Behind this removable panel lie a delivery robot's electronics, which a technician must reach with the robot standing. Measured from the robot's axis and the floor, it fills the rear of the body beyond 170 mm back, between a skirt ending at 190 mm and a tower edge at 348.4 mm, with 0.4 mm seams, and follows a rounded square of half width 242 mm at 190 mm, 221 mm at 320 mm and 220 mm at 348 mm (side arcs centred 635 mm beyond the axis, corner arcs 85 mm out both ways). Two M5 threads wait behind it, 163.5 mm to either side, 189 mm back and 337 mm up, square to the wall; a steel plate with a half width of 230 mm lies at 221 to 225 mm, and the electronics reach 205 mm back. It sees hands and splashes only, and 300 a year are wanted.

The panel only closes a hole, so a 3 mm ABS shell is enough, vacuum formed and trimmed.

I form it lying down, drawn toward the rear. Cut off at 170.4 mm behind the axis, the rounded corners still slope by more than 30° to the draw, so nothing locks on the form. The bend at 320 mm, where the lower wall's 9° lean changes to under 2°, comes from the same form and stiffens the panel.

Two 5.5 mm holes near the top corners take the M5 screws. They are drilled square to the skin after forming, so the heads seat flat. The lower edge needs no screws: the wall passes the steel plate at a distance of 3.3 mm, which leaves room for thin magnets bonded inside. Two screws are then all that a technician has to undo.

CAD program (CadQuery, mm):

```python
"""Service cover."""

import math
import cadquery as cq

CORNER_AT = 85  # centres of the short arcs
SIDE_AT = 635  # centres of the long arcs, behind the axis
SIDE_SWEEP = math.degrees(math.atan2(CORNER_AT, SIDE_AT + CORNER_AT))
CORNER_LESS = math.hypot(SIDE_AT + CORNER_AT, CORNER_AT) - SIDE_AT  # half width less the corner's radius
SKIRT_Z, BAND_Z, TOWER_Z, RIM_Z = 65, 190, 320, 1048
SKIN = [(SKIRT_Z, 246), (BAND_Z, 242), (TOWER_Z, 221), (RIM_Z, 198)]  # height, half width
SHELL = 3  # wall of the formed shells
SEAM = 0.4  # between trimmed edges
COVER_Y, COVER_TOP = -170, 348  # service cover
COVER_SCREW_Z, COVER_SCREW_HEADINGS = 337, (233, 307)
CLEAR = {3: 3.4, 4: 4.5, 5: 5.5, 6: 6.6, 8: 9, 10: 11}  # ISO 273 medium


def tan(degrees):
    return math.tan(math.radians(degrees))


def way(heading):
    return cq.Vector(math.cos(math.radians(heading)), math.sin(math.radians(heading)), 0)


def arc_centre(heading):
    """Centre of the plan's arc that faces this way, and its radius less the half width."""
    side = 90 * round(heading / 90)
    if abs(heading - side) < SIDE_SWEEP:
        return way(side) * -SIDE_AT, SIDE_AT
    return way(90 * (heading // 90) + 45) * (CORNER_AT * math.sqrt(2)), -CORNER_LESS


def on_plan(half, heading, z=0):
    centre, more = arc_centre(heading)
    return centre + way(heading) * (half + more) + cq.Vector(0, 0, z)


def skin(z):
    """Half width of the body at this height, and the lean of its wall."""
    (z0, a0), (z1, a1) = next((pair for pair in zip(SKIN, SKIN[1:]) if z < pair[1][0]), SKIN[-2:])
    return a0 + (a1 - a0) * (z - z0) / (z1 - z0), math.degrees(math.atan2(a0 - a1, z1 - z0))


def on_skin(z, heading):
    """A place on the skin: z points out of the wall, y up along it."""
    half, lean = skin(z)
    return cq.Plane(
        origin=on_plan(half, heading, z),
        xDir=way(heading + 90),
        normal=way(heading) + cq.Vector(0, 0, tan(lean)),
    )


def plan(half, z):
    start = on_plan(half, -SIDE_SWEEP)
    outline = cq.Workplane("XY", origin=(0, 0, z)).moveTo(start.x, start.y)
    for side in range(0, 360, 90):
        for middle, end in ((0, SIDE_SWEEP), (45, 90 - SIDE_SWEEP)):
            outline = outline.threePointArc(
                on_plan(half, side + middle).toTuple(), on_plan(half, side + end).toTuple()
            )
    return outline.close().val()


def body(rows):
    """A solid through rows of (height, half width)."""
    return cq.Workplane(obj=cq.Solid.makeLoft([plan(half, z) for z, half in rows], True))


def skin_body(low, high, less=0):
    return body([(z, skin(z)[0] - less) for z in (low, *(z for z, _ in SKIN[1:-1] if low < z < high), high)])


def beyond(y):
    """All that lies behind the cover's plane across the robot."""
    return cq.Workplane("XY").box(800, 600, 1400, centered=(True, False, False)).translate((0, y, 0))


def shell(low, high):
    return skin_body(low, high).cut(skin_body(low, high, SHELL))


cover = shell(BAND_Z + SEAM, COVER_TOP).cut(beyond(COVER_Y - SEAM))
for heading in COVER_SCREW_HEADINGS:
    cover = cover.cut(
        cq.Workplane(on_skin(COVER_SCREW_Z, heading)).circle(CLEAR[5] / 2).extrude(2 * SHELL, both=True)
    )

result = cover
```
